Between a hydraulic rod and the lifting bar above it sits a joint piece, 600 a year. Take the centre of its four M8 screws as datum; they come down through the bar on a pattern 68 mm across and 76 mm along it. The bar has a 22 mm hole at the datum. The rod's axis lies 13 mm inboard. Its crowned head, 23 mm across and 3.7 mm high, must float 1 mm each way so that the rod sees no side load. A 4 mm retaining plate closes over the head from below, with M5 threads 19 mm either side of the rod along the bar. The rod pushes with 3.7 kN under an even load and 8.8 kN at the relief valve, and pulls with up to 6.1 kN if the bar jams. Lowered, the bar leaves 13 mm above the cylinder's mounting plate. A slot right through that plate, centred on the rod, 28 mm across and 84 mm along the bar, makes room for the retaining plate, which is 26 x 64 mm. Ribs stand 52 mm one way and 62 mm the other along the bar. Dust gets in.

With 13 mm of height available, a 12 mm plate leaves 1 mm clear when the bar is down. The retaining plate hangs 4 mm lower and dips 3 mm into the slot. S355 is laser-cut to 90 x 98 mm, which leaves 7 mm of steel outside every M8 thread and stays 3 mm off the nearer rib.

The rod head sits in a milled socket 25 mm wide and 4 mm deep. That gives the 1 mm of float each way and 0.3 mm of end play, and leaves 8 mm of plate to carry the push into the bar. The bar's hole comes within 2 mm of the rod's axis, but even over the middle of that hole 8 mm of steel would bear the 8.8 kN at under 190 MPa, against a yield of 355 MPa. The socket is 13 mm off centre, on the rod's line, so the screw pattern can stay centred on the bar.

Two 5.5 mm holes let M5 screws reach down into the retaining plate. Their countersinks are on the upper face, because the bar must lie flat there. This also fixes the order: the plate is joined to the rod first, and the bar is screwed on last. Zinc plating keeps rust out of the socket.

The model, in CadQuery:

```python
"""Head plate. Drawn face down."""

import cadquery as cq

SOCKET = (25, 4)
KEEPER_SCREWS = 38
BAR_X = 277
LIFT_AT = (264, 340)
BAR_BOLTS = (68, 76)
HEAD_PLATE = (90, 98, 12)

LIFT_LINE = LIFT_AT[0] - BAR_X

plate = (
    cq.Workplane("XY")
    .box(*HEAD_PLATE, centered=(True, True, False))
    .edges("|Z")
    .fillet(6)
)

# Bored seat with a lead-in
plate = (
    plate.faces(">Z")
    .workplane(origin=(LIFT_LINE, 0, 0))
    .hole(*SOCKET)
    .faces(">Z")
    .edges(cq.selectors.RadiusNthSelector(-1))
    .chamfer(0.5)
)

# threads are plain, at the major diameter
plate = (
    plate.faces(">Z")
    .workplane(origin=(0, 0, 0))
    .rarray(*BAR_BOLTS, 2, 2)
    .hole(8)
)

plate = (
    plate.faces("<Z")
    .workplane(origin=(LIFT_LINE, 0, 0))
    .pushPoints([(0, -KEEPER_SCREWS / 2), (0, KEEPER_SCREWS / 2)])
    .cskHole(5.5, 11.4, 90)
)

result = plate
```
